- Closes the gearbox that turns a robot vacuum's side brush, and carries the lower end of its output shaft.
- Datum: output axis; z from the case's motor face down toward the floor; x toward the motor.
- Case: mouth at z 17, inner wall of 15.1 mm radius about x 0 and x 49.8. Screw bosses for 2.2 mm screws at (25, 17.3), (6, -17.3) and (45, -17.3).
- Gear pins, 2 mm: at x 18.4 and 35.8, ending at z 18.5. Their gears end at z 16.6 and 11 and must not slide down the pins.
- Output journal: 5.9 mm, in a bush 6 x 10 x 4 mm that starts at z 16.5.
- The rubber brush turns from z 22.2 on.
- The robot's bottom cover lies from z 19.5 to 21.5, with a 14.4 mm hole round the output axis and holes for the screw heads.
- Peak torque 0.15 N m at the output gear, 13.6 mm pitch radius. Dust and hair outside.
- 200,000 a year.

Peak torque puts 0.15 / 0.0136 = 11 N on the output teeth, so a moulded ABS plate 2 mm thick is enough.

A boss of 13.6 mm diameter holds the bush in a 9.94 mm seat, a light press. It ends at z 21.5, which leaves 0.7 mm to the turning brush. A 7 mm hole lets the shaft out.

Two hollow posts steady the free ends of the gear pins in 2.05 mm sockets. They stop 0.2 mm short of the gears. In use the cover lies underneath, so the gears sink that far and turn on the posts; spur teeth give no thrust, so only the gears' own few grams rub. Outside, the posts stand 0.4 mm proud of the plate, 0.1 mm short of the bottom cover.

At the motor's end a lip 2 mm deep fits inside the case with 0.15 mm of play and guides the cover on. Alone it would let the cover swing about the motor's axis; the gear pins, with 0.025 mm of play in their sockets, locate it. The rest of the rim is plain, so the lip stays clear of the output gear. Three 2.5 mm holes take the screws.

CAD program (build123d, mm):

```python
"""Brush cover."""

import math
from functools import cache
from build123d import *

WALL = 2
DRAFT = 0.6  # degrees
SMALL_BOSS = 4.8
SMALL_CLEAR = 2.5
GRIP = 0.06
LAND = 1.4  # the part of a deep seat that has no draft
MODULES = (0.5, 0.6, 0.8)
PINION_TEETH, FIRST_TEETH, SECOND_TEETH = 12, 44, 46
BRUSH_TEETH = 34
FIRST_STAGE = MODULES[0] * (PINION_TEETH + FIRST_TEETH) / 2
SECOND_STAGE = MODULES[1] * (PINION_TEETH + SECOND_TEETH) / 2
BRUSH_STAGE = MODULES[2] * (PINION_TEETH + BRUSH_TEETH) / 2
BRUSH_SPAN = BRUSH_STAGE + SECOND_STAGE + FIRST_STAGE
PLANES = (3, 6.5, 11)  # z at which the three stages begin
CASE_DEPTH = 17
GEAR_PIN = 2
BRUSH_ROOM = 14.9
BRUSH_CASE_SCREWS = ((25, 17.3), (6, -17.3), (45, -17.3))


def at(r, angle, centre=(0, 0)):
    return centre[0] + r * math.cos(math.radians(angle)), centre[1] + r * math.sin(math.radians(angle))


def disc(d, centre=(0, 0)):
    with BuildSketch() as outline:
        with Locations(centre):
            Circle(d / 2)
    return outline.face()


def polygon(*corners):
    """Corners (x, y), or (x, y, radius)."""
    area = sum(a[0] * b[1] - a[1] * b[0] for a, b in zip(corners, corners[1:] + corners[:1]))
    with BuildSketch() as outline:
        Polygon(*[c[:2] for c in corners[:: 1 if area > 0 else -1]], align=None)
        for x, y, r in (c for c in corners if len(c) > 2 and c[2]):
            fillet(outline.vertices().sort_by_distance((x, y, 0))[0], r)
    return outline.face()


def rect(x0, x1, y0, y1, r=0):
    return polygon((x0, y0, r), (x1, y0, r), (x1, y1, r), (x0, y1, r))


def shape(*parts, less=(), within=None):
    """One outline out of several."""
    with BuildSketch() as outline:
        for part in parts:
            add(part)
        for part in less:
            add(part, mode=Mode.SUBTRACT)
        if within:
            add(within, mode=Mode.INTERSECT)
    return outline.faces().sort_by(SortBy.AREA)[-1]


def lobe(a, ra, b, rb):
    """Two circles and the tangents between them."""
    way = math.degrees(math.atan2(b[1] - a[1], b[0] - a[0]))
    off = math.degrees(math.acos((ra - rb) / math.dist(a, b)))
    with BuildSketch() as outline:
        with BuildLine():
            ThreePointArc(at(ra, way + off, a), at(ra, way + 180, a), at(ra, way - off, a))
            Line(at(ra, way - off, a), at(rb, way - off, b))
            ThreePointArc(at(rb, way - off, b), at(rb, way, b), at(rb, way + off, b))
            Line(at(rb, way + off, b), at(ra, way + off, a))
        make_face()
    return outline.face()


def drafted(outline, z0, z1, draft=DRAFT, on="z"):
    """A prism that has the outline at z0 and narrows toward z1. Along "x" the outline is in y and z, along "y" in x and z."""
    z0, z1 = (-z0, -z1) if on == "y" else (z0, z1)
    solid = Solid.extrude(Pos(0, 0, z0) * outline, (0, 0, z1 - z0))
    if draft:
        sides = [f for f in solid.faces() if abs(f.normal_at().Z) < 0.5]
        solid = solid.draft(sides, Plane((0, 0, z0), z_dir=(0, 0, z1 - z0)), draft)
    return {"x": Plane.YZ, "y": Plane.XZ, "z": Plane.XY}[on].location * solid


def pad(outlines, z0, z1, draft=DRAFT, on="z", mode=Mode.ADD):
    add([drafted(o, z0, z1, draft, on) for o in (outlines if isinstance(outlines, list) else [outlines])], mode=mode)


def pocket(outlines, z0, z1, draft=DRAFT, on="z"):
    """A recess with its mouth at z0 and its floor at z1."""
    pad(outlines, z0, z1, draft, on, Mode.SUBTRACT)


def posts(points, d, z0, z1, draft=DRAFT, on="z"):
    pad([disc(d, p) for p in points], z0, z1, draft, on)


def holes(points, d, z0, z1, draft=0, on="z"):
    pocket([disc(d, p) for p in points], z0, z1, draft, on)


def spun(*profile, centre=(0, 0)):
    """Corners (r, z) or (r, z, radius), revolved about an upright axis."""
    return Pos(*centre) * Solid.revolve(Plane.XZ * polygon(*profile), 360, Axis.Z)


def turned(*profile, centre=(0, 0), mode=Mode.ADD):
    add(spun(*profile, centre=centre), mode=mode)


def seat(d, mouth, floor, centre=(0, 0), lead=0.3, land=None, draft=DRAFT):
    """A bore with a lead-in chamfer; with a land, it is parallel so far from its floor and drafted from there to its mouth."""
    way = math.copysign(1, floor - mouth)
    r = d / 2 + (lean(abs(floor - mouth) - lead - land, draft) if land else 0)
    knee = [(d / 2, floor - way * land)] if land else []
    turned((0, mouth), (r + lead, mouth), (r, mouth + way * lead), *knee, (d / 2, floor), (0, floor), centre=centre, mode=Mode.SUBTRACT)


def lean(height, draft=DRAFT):
    """What a wall loses to its draft over this height."""
    return height * math.tan(math.radians(draft))


def cover_plate(room, span, depth, screws, *more):
    """The cover with a lip that guides it into the case."""
    rim = lambda by: lobe((0, 0), room[0] + by, (span, 0), room[1] + by)
    pad(shape(rim(2.2), *[disc(SMALL_BOSS + 0.6, p) for p in screws], *more), depth, depth + WALL, 0)
    pad(shape(rim(0.05), less=[rim(-1.1)], within=rect(span - 3, span + 20, -20, 20)), depth, depth - 2, 0)
    holes(screws, SMALL_CLEAR, depth, depth + WALL)


def pin_sockets(depth, *pins):
    """Each (x, low): a boss in the cover that steadies a pin and keeps its gear from sliding down it."""
    for x, low in pins:
        posts([(x, 0)], 4.6, depth + WALL + 0.4, low)
        seat(GEAR_PIN + 0.05, low, depth + 1.6, (x, 0), 0.2)


@cache
def make_brush_cover():
    with BuildPart() as cover:
        cover_plate((BRUSH_ROOM, BRUSH_ROOM), BRUSH_SPAN, CASE_DEPTH, BRUSH_CASE_SCREWS)
        pin_sockets(CASE_DEPTH, (BRUSH_STAGE, CASE_DEPTH - 0.2), (BRUSH_STAGE + SECOND_STAGE, PLANES[2] + 0.2))
        posts([(0, 0)], 13.6, 16.5, 21.5)  # seat of the sintered bush
        seat(10 - GRIP, 16.5, 20.5, land=LAND)
        holes([(0, 0)], 7, 20.5, 21.5)
    return cover.part


result = make_brush_cover()
```
